This is the housing of a vacuum robot's emptying dock, with mains parts inside. Datum: room floor, middle of the back; x to the left as seen from the front, y forward.
- Stands on a ramp at z = 23; screws from below at (±45, 88), (95, 30), (−88, 22).
- The robot's nose parks in front, reaching back to y = 105 and up to z = 111.
- A bag floor, 236 × 176 with its trim, closes the top at z = 290. It carries a 1.23 kg blower and is fixed at z = 165, at (58, 26), (−50, 27), (±88, 140).
- A 44 mm air pipe stands at (−80, 62).
- Power board at z = 33, screws at x = −32 and 24, y = 23 and 75. Beacon board at z = 80, screws at (±25, 86). Power supply's ears at z = 34, screws at (34.5, 63) and (103.5, 63).
- An insert fills the mains inlet's opening, screwed down at z = 90, at (78, 24), (92, 87). A rear panel fills the cord bay, screwed down at z = 58, at (38, 19), (−72, 20).
- The charging contacts' leads come up through the floor at (0, 88), in an 8 mm hole.
- Openings: mains inlet on the left, y 17 to 75.5, z 68 to 122; cord bay across the back, z 53 to 124; infrared beams forward at |x| 14.5 to 40, z 77 to 91.
- 300,000 a year; no collapsing cores.

Mains inside asks for a flame-retardant plastic, so it is ABS V0, injection moulded with 3 mm walls.

The robot's nose sets the profile. Below, the shell is a column about 100 mm deep. Above the nose it widens to 176 mm. The underside of that overhang rises from z = 129.5 to 169. It faces down, so the lower mould half forms it and one plain core draws out of the open top. Only the three openings need slides.

The draw is 267 mm deep. A draft of 0.55° costs 267 × tan 0.55° = 2.6 mm a side.

The bag floor rests on the shell's rim and is screwed to four posts at z = 165. The two at the rear are tall, so they are cored from below with a 17 mm bore and walls of about 1.7 mm. That avoids thick plastic that would sink. The two in front grow out of the overhang's floor. A low collar on the floor locates the air pipe.

The model, in CadQuery:

```python
"""Tower shell."""

import math
import cadquery as cq

DRAFT = 0.6
DEEP_DRAFT = 0.55
PILOT = {2.9: 2.3, 2.2: 1.75}  # thread-forming screws
SMALL = 2.2
TOWER_W, TOWER_D, TOWER_R, DOCK_WALL = 236, 176, 31, 3
SEAT_Z, COLUMN_Y, OVERHANG = 23, 99.5, (129.5, 169)  # the slope's height at the column and at the front
SHELL_Z = 290
INLET_BAY = (17, 68, 75.5, 122)
CORD_BAY_Y = 10.5
CORD_BAY_Z = (53, 124)
BEACON = (-45, 72, 45, 96)
BEACON_Y = 97.6
BEACON_SLOT = (14.5, 77, 40, 91)
BAY_SCREWS, BAY_EAR_Z, PANEL_SCREWS, PANEL_EAR_Z = [(78, 24), (92, 87)], 90, [(38, 19), (-72, 20)], 58
RISER_AT = (-80, 62)
RISER_D = 44
LEGS_REAR, LEG_FRONT, LEG_Z, LEG_BORE = [(58, 26), (-50, 27)], (88, 140), 165, 17
SHELL_SCREWS = [(45, 88), (-45, 88), (95, 30), (-88, 22)]
POWER_BOARD, POWER_BOARD_Z, BOARD_INSET = (-36, 19, 28, 79), 33, 4
BEACON_BOARD_Z = 80
BEACON_SCREW = (25, 86)
SUPPLY_EARS = [(34.5, 63), (103.5, 63)]
DOCK_LEAD_HOLE = (0, 88)
FAR = 500


def both(points):
    """The points and their mirror images across the middle."""
    return [(side * x, *rest) for x, *rest in points for side in (1, -1)]


def slope(angle):
    return math.tan(math.radians(angle))


def rect(x0, y0, x1, y1):
    return cq.Sketch().push([((x0 + x1) / 2, (y0 + y1) / 2)]).rect(abs(x1 - x0), abs(y1 - y0)).reset()


def posts(d, centres, root, top):
    """Round posts that have their diameter at their top, and thicken toward the root."""
    height = top - root
    post = cq.Solid.makeCone(d / 2 + height * slope(DRAFT), d / 2, height, cq.Vector(0, 0, root))
    return cq.Workplane("XY").pushPoints(centres).eachpoint(lambda loc: post.moved(loc))


def pilots(centres, mouth, floor, screw=2.9):
    """Cored holes for thread-forming screws, with a lead-in."""
    way, r = math.copysign(1, mouth - floor), PILOT[screw] / 2
    taper = abs(mouth - floor) * slope(DEEP_DRAFT)
    core = (
        cq.Workplane("XZ")
        .polyline([(0, floor), (r - taper, floor), (r, mouth - way * 0.3), (r + 0.3, mouth), (0, mouth)])
        .close()
        .revolve(360, (0, 0, 0), (0, 1, 0))
        .val()
    )
    return cq.Workplane("XY").pushPoints(centres).eachpoint(lambda loc: core.moved(loc))


def bosses(body, centres, root, top, screw=2.9, floor=None):
    body = body.union(posts(2.15 * screw, centres, root, top))
    return body.cut(pilots(centres, top, root if floor is None else floor, screw))


def towers(body, centres, base, top, bore, roof):
    """Hollow posts that are cored from the far side of the wall they stand on."""
    body = body.union(posts(bore + 3.4, centres, base + 0.5, top))
    return body.cut(posts(bore, centres, base - 1, top - roof))


POWER_SCREWS = [(POWER_BOARD[0] + BOARD_INSET, POWER_BOARD[1] + BOARD_INSET), (POWER_BOARD[2] - BOARD_INSET, POWER_BOARD[3] - BOARD_INSET),
                (POWER_BOARD[0] + BOARD_INSET, POWER_BOARD[3] - BOARD_INSET), (POWER_BOARD[2] - BOARD_INSET, POWER_BOARD[1] + BOARD_INSET)]
TOWER_BORE = 4.6
CASE_BORE = 6.6


def tower_body(inset=0.0):
    """The tower's outside, or the room in it: a column, and above it the overhang with its sloping underside."""
    half, rise = TOWER_W / 2 - inset, (OVERHANG[1] - OVERHANG[0]) / (TOWER_D - COLUMN_Y)
    front = COLUMN_Y + (SHELL_Z - OVERHANG[0]) * slope(DEEP_DRAFT) - inset

    def under(y):
        return OVERHANG[0] + (y - COLUMN_Y) * rise + inset * math.hypot(1, rise)

    column_plan = (
        rect(-half, inset, half, front)
        .vertices("<Y").fillet(TOWER_R - inset)
        .reset()
        .vertices(">Y").fillet(9 - inset)
    )
    column = (
        cq.Workplane("XY", origin=(0, 0, SHELL_Z))
        .placeSketch(column_plan)
        .extrude(SEAT_Z + inset - SHELL_Z, taper=DEEP_DRAFT)
    )
    tower_plan = rect(-half, inset, half, TOWER_D - inset).vertices().fillet(TOWER_R - inset)
    above = (
        cq.Workplane("YZ")
        .polyline([(60, under(60)), (200, under(200)), (200, FAR), (60, FAR)])
        .close()
        .extrude(FAR, both=True)
    )
    head = (
        cq.Workplane("XY", origin=(0, 0, SHELL_Z))
        .placeSketch(tower_plan)
        .extrude(100 - SHELL_Z, taper=DEEP_DRAFT)
        .intersect(above)
    )
    head = (
        head.faces().filter(lambda f: -0.95 < f.normalAt().z < -0.5)
        .edges().filter(lambda e: e.Center().y > 65)
        .fillet(6.5 - inset)
    )
    return column.union(head)


SHELL_FLOOR = SEAT_Z + DOCK_WALL

# the inlet's recess, the cord's bay and the beacon's window
inlet = (
    cq.Workplane("YZ", origin=(100, 0, 0))
    .placeSketch(rect(*INLET_BAY).vertices().fillet(2))
    .extrude(100, taper=-1)
)
spread = (CORD_BAY_Y + 40) * slope(1)
cord_bay = (
    cq.Workplane("YZ")
    .polyline([(CORD_BAY_Y, CORD_BAY_Z[0]), (CORD_BAY_Y, CORD_BAY_Z[1]), (-40, CORD_BAY_Z[1] + spread), (-40, CORD_BAY_Z[0] - spread)])
    .close()
    .extrude(140, both=True)
)
beacon = (
    cq.Workplane("ZX", origin=(0, BEACON_Y, 0))
    .placeSketch(rect(BEACON[1], BEACON[0], BEACON[3], BEACON[2]).vertices().fillet(6))
    .extrude(220 - BEACON_Y, taper=-1)
)
sx0, sz0, sx1, sz1 = BEACON_SLOT
beacon_slots = (
    cq.Workplane("XZ", origin=(0, BEACON_Y, 0))
    .pushPoints(both([((sx0 + sx1) / 2, (sz0 + sz1) / 2)]))
    .rect(sx1 - sx0, sz1 - sz0)
    .extrude(BEACON_Y - (COLUMN_Y - 4))
    .edges("|Y")
    .fillet(2)
)

p = tower_body().cut(tower_body(DOCK_WALL))
p = p.cut(inlet).cut(cord_bay).cut(beacon).cut(beacon_slots)

# posts for the inlet's bay, webbed along the plug's push, and for the rear panel
(x0, y0), (x1, y1) = BAY_SCREWS
web_height = BAY_EAR_Z - 8 - SHELL_FLOOR
grow = web_height * slope(DRAFT)
for start, end, y in ((LEGS_REAR[0][0] + 6, x0, y0), (x1, TOWER_W / 2 - 4.4, y1)):
    web = (
        cq.Workplane("XY", origin=((start + end) / 2, y, SHELL_FLOOR))
        .rect(end - start + 2 * grow, 1.4 + 2 * grow)
        .extrude(web_height, taper=DRAFT)
    )
    p = p.union(web)
for places, top in ((BAY_SCREWS, BAY_EAR_Z), (PANEL_SCREWS, PANEL_EAR_Z)):
    p = towers(p, places, SEAT_Z, top - 5.5, CASE_BORE, DOCK_WALL)
    p = bosses(p, places, top - 5.5, top, floor=top - 7.7)

# posts that the bag floor stands on
p = towers(p, LEGS_REAR, SEAT_Z, LEG_Z - 9, LEG_BORE, DOCK_WALL)
p = bosses(p, LEGS_REAR, LEG_Z - 9, LEG_Z)
p = p.union(tower_body(DOCK_WALL / 2).intersect(posts(6.2, both([LEG_FRONT]), LEG_Z - 18, LEG_Z)))
p = p.cut(pilots(both([LEG_FRONT]), LEG_Z, LEG_Z - 8.5))

# floor: the riser's collar, bosses for the ramp, the boards and the supply
collar = (
    cq.Workplane("XY", origin=(*RISER_AT, SHELL_FLOOR))
    .circle((RISER_D + 4.4) / 2)
    .circle((RISER_D + 0.3) / 2)
    .extrude(3)
)
p = p.union(collar)
for d, place in ((RISER_D - 4, RISER_AT), (8, DOCK_LEAD_HOLE)):
    p = p.cut(cq.Workplane("XY", origin=(*place, SEAT_Z)).circle(d / 2).extrude(DOCK_WALL))
p = p.union(posts(6.2, SHELL_SCREWS, SHELL_FLOOR, SEAT_Z + 11.5))
p = p.cut(pilots(SHELL_SCREWS, SEAT_Z, SEAT_Z + 11.5))
p = bosses(p, POWER_SCREWS, SHELL_FLOOR, POWER_BOARD_Z, SMALL)
p = bosses(p, SUPPLY_EARS, SHELL_FLOOR, POWER_BOARD_Z + 1)
p = towers(p, both([BEACON_SCREW]), SEAT_Z, BEACON_BOARD_Z, TOWER_BORE + 2, 6)
p = p.cut(pilots(both([BEACON_SCREW]), BEACON_BOARD_Z, BEACON_BOARD_Z - 6, SMALL))

result = p
```
